Two dummy exhaust nozzles decorate the tail of a toy car, which makes 200,000 a year; children will pull at them, and the car may fall on them from 900 mm. Each stands in a round cup of the tail, and heights count from the cup's floor: the cup is 17.8 mm across at the floor and 18.0 mm at its mouth, 10 mm up, and in its middle a boss 7.2 mm across rises to 2 mm, with a 1.3 mm seat for a 2.3 × 8 mm screw that comes from inside the tail.

A nozzle should look heavy and weigh little, so it is a thin cup of grey ABS, injection moulded, with its closed end outward. It reaches 19 mm above the cup's floor, so 9 mm shows. Sixteen tapered ribs run along it, and over them the foot is 17.4 mm across, which leaves about 0.2 mm all round in the cup. The end face is sunk 1.6 mm to look like an outlet.

A central 4.6 mm boss stands on the tail's boss and takes the screw, which bites 6.7 mm. The pilot goes on almost to the end face, so no thick plug of plastic sinks there. The outer wall stops 1.2 mm above the floor. That way the nozzle rests only on its boss, and the gate's scar under the foot touches nothing.

The model, in FreeCAD:

```python
"""Nozzle. The floor of the tail's cup lies at z = 0; the nozzle stands on its boss, with its foot clear."""

import math
import FreeCAD as App
import Part
from FreeCAD import Vector

THIN = 1.3  # walls of the small mouldings
RIB_DRAFT = 0.6
PILOT_D = 1.8
BOSS_D = 4.6
NOZZLE_D = 16.4
NOZZLE_L = 19
NOZZLE_RIBS = 16
NOZZLE_FOOT = 1.2


def tan(degrees):
    return math.tan(math.radians(degrees))


def spin(section):
    """Revolves a section of straight lines."""
    points = [Vector(x, 0, z) for x, z in section]
    return Part.Face(Part.makePolygon(points + points[:1])).revolve(Vector(0, 0, 0), Vector(0, 0, 1), 360)


def boss(z0, z1):
    """Screw boss from its end at z0 to its root at z1."""
    return Part.makeCone(BOSS_D / 2, BOSS_D / 2 + (z1 - z0) * tan(RIB_DRAFT), z1 - z0, Vector(0, 0, z0))


def pilot(z0, z1):
    """Pilot hole from its mouth at z0 to z1; it has its size where the screw grips."""
    r = PILOT_D / 2 + 0.04
    return spin([(0, z0), (r + 0.25, z0), (r, z0 + 0.25), (r - (z1 - z0) * tan(RIB_DRAFT), z1), (0, z1)])


r, foot = NOZZLE_D / 2, NOZZLE_FOOT
nozzle = spin([
    (r - THIN - 0.2, foot),
    (r, foot),
    (r - 0.9, NOZZLE_L - 1),
    (r - 1.7, NOZZLE_L),
    (r - 3, NOZZLE_L),
    (r - 3.6, NOZZLE_L - 1.6),
    (0, NOZZLE_L - 1.6),
    (0, NOZZLE_L - 1.6 - THIN),
    (r - THIN - 1, NOZZLE_L - 1.6 - THIN),
])

# The wedge tapers along its y, which is then stood up along z
rib = Part.makeWedge(
    r - 0.6, foot, -0.85, -0.6, r - 1.3,
    r + 0.45, NOZZLE_L - 1.2, 0.85, 0.6, r - 0.1,
)
rib.rotate(Vector(0, 0, 0), Vector(1, 0, 0), 90)
ribs = [
    rib.rotated(Vector(0, 0, 0), Vector(0, 0, 1), (k + 0.5) * 360 / NOZZLE_RIBS)
    for k in range(NOZZLE_RIBS)
]

nozzle = nozzle.multiFuse(ribs + [boss(2, NOZZLE_L - 2)])
nozzle = nozzle.cut(pilot(2, 2 + NOZZLE_L - 5))

result = nozzle.removeSplitter()
Part.show(result)
```
